Cover wanted for the cable junction box on a welding robot's elbow. A 28 mm conduit ends on it, and tugs and twists as the elbow swings through 253°.

All positions are in mm from the conduit's axis, across and up, seen from inside the box. The box's flat face has corners at (-33.4, -49.4), (-33.4, 54.9), (39, 54.9) and (26.7, -49.4), rounded by about 27, 49, 9 and 17. Its mouth has corners at (-21, -37), (-21, 42.5), (26, 42.5) and (16, -37), rounded by 15, 37, 4 and 8. Five M4 threads lie at (-27, -22), (-18, 31), (30, 47), (24.5, -14) and (8, -43). A gasket goes between.

The conduit's fitting has an M32 × 1.5 thread, 8 mm long, and a lock nut 4 mm thick and 36 mm across flats. Spatter and dust outside, IP54. We build 300 robots a year.

The conduit's fitting sets the thickness. Its thread is 8 mm long and the nut takes 4, so a 4 mm plate uses all of it. I also tap the plate M32 × 1.5, so the fitting is held by the plate's thread and locked by the nut behind, and can't work loose as the conduit twists. The nut's corners reach 20.8 mm from the axis, but the mouth's slanting side is only 20.5 mm away, so the nut is tightened with two of its flats upright, facing the mouth's sides.

The outline follows the box's face, about 0.4 mm inside its edge, and covers the mouth with its screws. Five holes of 4.5 mm take the M4 screws.

5052-H32 sheet is stiff enough at this size, resists corrosion, and takes paint. The cover is flat, so at 300 a year a laser cuts it with no tooling. The large thread is then cut in a jig, and the plate is tumbled, then painted with that thread plugged.

The part in CadQuery (millimetres):

```python
"""Junction cover. The conduit's axis is at x = -142, y = 148. The outer face is at z = 0, and +z points into the box."""

import cadquery as cq

CLEARANCE = {3: 3.4, 4: 4.5, 5: 5.5, 6: 6.6, 8: 9, 10: 11}
GLAND_THREAD = 32
ROUND_COVER_T = 4
JUNCTION = [(-178, 96, 30), (-178, 205.5, 52), (-100, 205.5, 12), (-113, 96, 20)]  # the box's outline at its root; its draft makes the face 2.6 smaller all round
JUNCTION_GLAND = (-142, 148)
JUNCTION_SCREWS = [(-169, 126), (-160, 179), (-112, 195), (-117.5, 134), (-134, 105)]
INSET = 3

cover = (
    cq.Workplane("XY")
    .polyline([(x, y) for x, y, r in JUNCTION])
    .close()
    .offset2D(-INSET)
    .extrude(ROUND_COVER_T)
)
for x, y, r in JUNCTION:
    corner = cq.selectors.NearestToPointSelector((x, y, ROUND_COVER_T / 2))
    cover = cover.edges("|Z").edges(corner).fillet(r - INSET)

screw_holes = cq.Workplane("XY").pushPoints(JUNCTION_SCREWS).circle(CLEARANCE[4] / 2).extrude(ROUND_COVER_T)
gland_hole = cq.Workplane("XY").center(*JUNCTION_GLAND).circle(GLAND_THREAD / 2).extrude(ROUND_COVER_T)

result = cover.cut(screw_holes).cut(gland_hole)
```
